The fan housing of a fog cannon is a steel tube, 470 mm outside with a 2 mm wall. Its open inlet end needs a rim that carries a removable wire guard. The guard weighs 0.56 kg and has eight eyes, each 12 mm across and 3 mm thick with a 4.5 mm hole, evenly spaced on a 484 mm circle; M4 x 8 screws hold it from outside. Allow for a hand leaning on it with 200 N toward the fan. The 466 mm air passage must stay fully open, in rain and mist. Fifty are made a year.

The rim is a flat ring, laser-cut from 4 mm S235 and welded onto the end of the housing. Its 466 mm bore matches the housing's inside, so no step stands in the air. The outside is 496 mm, which gives each eye its full 12 mm of support.

The eight M4 threads lie outside the housing wall, with 5 mm between wall and hole for the weld bead. An M4 x 8 screw passes the 3 mm eye and fills all 4 mm of the ring's thread; its last millimetre comes out in free air behind. A push on the guard presses the eyes onto the ring, but as the wires bend, each eye also tips on its inner edge and pries at its screw. With 200 N at the guard's middle, each eye takes 25 N on an arm of 236 mm, and its screw holds against that 6 mm from the edge: at most 25 x 236 / 6 = 980 N. An M4 thread in 4 mm of S235 bears about 4 kN.

The ring also helps hold the thin housing round. A hoop rolled from bar would need a joint and then drilling; the laser cuts outline and tapping holes in one go.

CAD program (CadQuery, mm):

```python
"""Inlet ring."""

import cadquery as cq

SHELL_R = 235
SHELL_T = 2
DUCT_R = SHELL_R - SHELL_T
INLET_R, INLET_T, INLET_SCREW_R, INLET_SCREWS = 248, 4, 242, 8
outside_r = INLET_R
thickness = INLET_T
screw_r = INLET_SCREW_R
screws = INLET_SCREWS
screw_d = 4

result = (
    cq.Workplane("XY")
    .circle(outside_r)
    .circle(DUCT_R)
    .extrude(thickness)
    .cut(
        cq.Workplane("XY")
        .polarArray(screw_r, 180 / screws, 360, screws)
        .circle(screw_d / 2)
        .extrude(thickness)
    )
)
```
